A small valve coil and its lamp board need a cover that also receives the wire plug. Datum: the mounting face under the coil; z outward, x across, y = 0 the middle.

1. The coil unit's solid part is 10 mm wide and starts at x = 8. The coil beside it, which the cover goes over, is 7.8 mm wide, and its steel reaches z = 12.4. Barbs on the coil, 9.1 mm across their tips, stand at x = 6, z = 4.1 to 5.7.
2. The board's back is at x = -7.6, from z = 0.7 to 12.7, 7.6 mm wide. Its lamp must be visible and needs 1.2 mm behind the board.
3. A pin header, 5 mm wide from x = -6.8 to -4.8, ends at z = 14 and must be located. Its pins reach z = 18.5. Its lip, from x = -4.8 to -2.6, lies on the steel, reaches z = 13.1 and must be held down when the plug is pulled.
4. The plug is 5.5 x 7.1 mm, centred at x = -5.8, and goes in to z = 14. Its latch, 3 mm wide, hooks inward at z = 16.4 from the -x side. It must not fit reversed.
5. Removable without tools that cut; damp and dust.
6. 10,000 a year.

One moulding does all the jobs: hood, socket, latch and window. PBT with glass is stiff at a 0.9 mm wall and stands a warm coil.

The hood is 10 mm wide and 14 mm high, open toward the coil's solid part. A window in each side snaps over a barb, which bites 0.49 mm, and a light pry frees it. Inside, 1.4 to 1.5 mm remains behind the board for the lamp, which shows through a notch at the rim.

The socket stands 4.5 mm above the roof and is 5.6 x 7.2 mm inside, so the plug has 0.1 mm of play. A rib, 0.7 x 1 mm, on one wall keeps plus and minus apart. A 3.4 mm wide window in the opposite wall takes the latch's hook.

The header passes through an opening with 0.1 mm of play in the roof, flared from below so that it finds its way in. Beside the opening, the roof's underside at z = 13.1 keeps the header's lip down. The mould parts at the rim, with slides for the three latch windows.

The hood does not seal: damp and fine dust reach the board through the notch and the latch windows, and would corrode bare soldered joints. The board's designer is therefore asked for a clear acrylic lacquer, 0.03 to 0.1 mm thick, on both faces and every soldered joint, put on after the board is soldered to the coil and dry before the cover goes on. The header, its lip and its pins stay bare above z = 12.4, because the header has only 0.1 mm of play in the roof and its lip has none beneath it. The hood has room for the lacquer: the lamp then takes 1.3 of the 1.4 mm behind the board, and the board 7.8 of the 8.0 mm between the side walls at its top.

The part in FreeCAD (millimetres):

```python
"""Coil cover. A hood over the coil and its board, with the plug's socket and a notch that shows the lamp."""

import math
import FreeCAD as App
import Part
from FreeCAD import Vector

MOULD_DRAFT = 0.5
SOLENOID_LEN = 14
SOLENOID_W = 10
COVER_X = -10
COIL_X = 8
COVER_WALL = 0.9
SOCKET_X = -6
SOCKET_LEN = 7.6
SOCKET_H = 4.5
LATCH_X, LATCH_AT, LATCH_SIZE, LAMP_NOTCH = 6, 5, 2, (2.4, 3.2)
BOARD_X = -6.8
HEADER_X, HEADER_W, HEADER_PLAY, SOCKET_INSIDE = -5.8, 5, 0.1, (5.6, 7.2)
PLUG_KEY = (0.7, 1)
ARM_W = 3
HOOK_AT = 2.4


def block(xs, ys, zs):
    return Part.makeBox(xs[1] - xs[0], ys[1] - ys[0], zs[1] - zs[0], Vector(xs[0], ys[0], zs[0]))


def across(width, centre=0):
    return centre - width / 2, centre + width / 2


def rectangle(xs, ys, z):
    (x0, x1), (y0, y1) = xs, ys
    return Part.makePolygon([Vector(x0, y0, z), Vector(x1, y0, z), Vector(x1, y1, z), Vector(x0, y1, z), Vector(x0, y0, z)])


def rounded_rectangle(xs, ys, z, r):
    (x0, x1), (y0, y1) = xs, ys
    up = Vector(0, 0, 1)
    return Part.Wire([
        Part.makeLine(Vector(x0 + r, y0, z), Vector(x1 - r, y0, z)),
        Part.makeCircle(r, Vector(x1 - r, y0 + r, z), up, 270, 360),
        Part.makeLine(Vector(x1, y0 + r, z), Vector(x1, y1 - r, z)),
        Part.makeCircle(r, Vector(x1 - r, y1 - r, z), up, 0, 90),
        Part.makeLine(Vector(x1 - r, y1, z), Vector(x0 + r, y1, z)),
        Part.makeCircle(r, Vector(x0 + r, y1 - r, z), up, 90, 180),
        Part.makeLine(Vector(x0, y1 - r, z), Vector(x0, y0 + r, z)),
        Part.makeCircle(r, Vector(x0 + r, y0 + r, z), up, 180, 270),
    ])


def rounded_block(xs, ys, z, height, r, taper):
    """A rounded block that narrows upwards by the taper angle."""
    inset = height * math.tan(math.radians(taper))
    bottom = rounded_rectangle(xs, ys, z, r)
    top = rounded_rectangle((xs[0] + inset, xs[1] - inset), (ys[0] + inset, ys[1] - inset), z + height, r - inset)
    return Part.makeLoft([bottom, top], True, True)


def hood_outside():
    length = 2 * (COIL_X - COVER_X)
    hood = rounded_block((COVER_X, COVER_X + length), across(SOLENOID_W), 0, SOLENOID_LEN, 1.2, MOULD_DRAFT)
    top_edges = [e for e in hood.Edges if e.BoundBox.ZMin > SOLENOID_LEN - 0.01]
    hood = hood.makeFillet(0.8, top_edges)
    socket = rounded_block(across(SOCKET_LEN, SOCKET_X), across(SOLENOID_W - 1), SOLENOID_LEN - COVER_WALL,
                           SOCKET_H + COVER_WALL, 1.2, MOULD_DRAFT)
    hood = hood.fuse(socket).removeSplitter()

    # the open end leans with the mould draft
    slope = math.tan(math.radians(MOULD_DRAFT))
    z0, z1 = -1, SOLENOID_LEN + SOCKET_H + 1
    x_end = COVER_X + length + 1
    y = -SOLENOID_W
    beyond = Part.Face(Part.makePolygon([
        Vector(COIL_X - z0 * slope, y, z0),
        Vector(x_end, y, z0),
        Vector(x_end, y, z1),
        Vector(COIL_X - z1 * slope, y, z1),
        Vector(COIL_X - z0 * slope, y, z0),
    ])).extrude(Vector(0, 2 * SOLENOID_W, 0))
    return hood.cut(beyond)


def latch_window(y0, y1):
    return block((LATCH_X - LATCH_SIZE / 2 - 0.3, LATCH_X + LATCH_SIZE / 2 - 0.1), (y0, y1), (LATCH_AT - LATCH_SIZE / 2, LATCH_AT + LATCH_SIZE / 2))


def hook_window(x0):
    return block((x0, HEADER_X - SOCKET_INSIDE[0] / 2), across(ARM_W + 0.4), (SOLENOID_LEN + 0.4, SOLENOID_LEN + HOOK_AT + 0.2))


def socket_key():
    """A rib in the socket and a groove in the plug keep plus and minus apart."""
    wall = HEADER_X + SOCKET_INSIDE[0] / 2
    x0, x1 = wall - PLUG_KEY[0], wall + 0.3
    y0, y1 = across(PLUG_KEY[1])
    inset = SOCKET_H * math.tan(math.radians(MOULD_DRAFT))
    # a wedge narrows along y, so it is turned upright
    key = Part.makeWedge(x0, SOLENOID_LEN, y0, y0 + inset, x0 + inset,
                         x1, SOLENOID_LEN + SOCKET_H, y1, y1 - inset, x1 - inset)
    key.rotate(Vector(0, 0, 0), Vector(1, 0, 0), 90)
    return key


cover = hood_outside()

inside_x = COVER_X + COVER_WALL
cover = cover.cut(rounded_block((inside_x, inside_x + 2 * (COIL_X - COVER_X)), across(SOLENOID_W - 2 * COVER_WALL),
                                0, SOLENOID_LEN - COVER_WALL, 0.4, MOULD_DRAFT))
cover = cover.cut(rounded_block(across(SOCKET_INSIDE[0], HEADER_X), across(SOCKET_INSIDE[1]),
                                SOLENOID_LEN, SOCKET_H, 0.4, -MOULD_DRAFT))

# the window that locates the header, with a lead-in from below
header_x, header_y = 2 * (HEADER_X - BOARD_X) + HEADER_PLAY, HEADER_W + HEADER_PLAY
lead_in = 2 * COVER_WALL * math.tan(math.radians(15))
cover = cover.cut(Part.makeLoft([
    rectangle(across(header_x + lead_in, HEADER_X), across(header_y + lead_in), SOLENOID_LEN - COVER_WALL),
    rectangle(across(header_x, HEADER_X), across(header_y), SOLENOID_LEN),
], True, True))

notch_w, notch_h = LAMP_NOTCH
notch_top = notch_w / 2 - notch_h / math.tan(math.radians(87))
lamp_notch = Part.Face(Part.makePolygon([
    Vector(COVER_X - 2, -notch_w / 2, 0),
    Vector(COVER_X - 2, notch_w / 2, 0),
    Vector(COVER_X - 2, notch_top, notch_h),
    Vector(COVER_X - 2, -notch_top, notch_h),
    Vector(COVER_X - 2, -notch_w / 2, 0),
])).extrude(Vector(4, 0, 0))
cover = cover.cut(lamp_notch)

cover = cover.cut(latch_window(*across(2 * SOLENOID_W)))
cover = cover.cut(hook_window(COVER_X))
cover = cover.fuse(socket_key()).removeSplitter()

result = cover
Part.show(result)
```
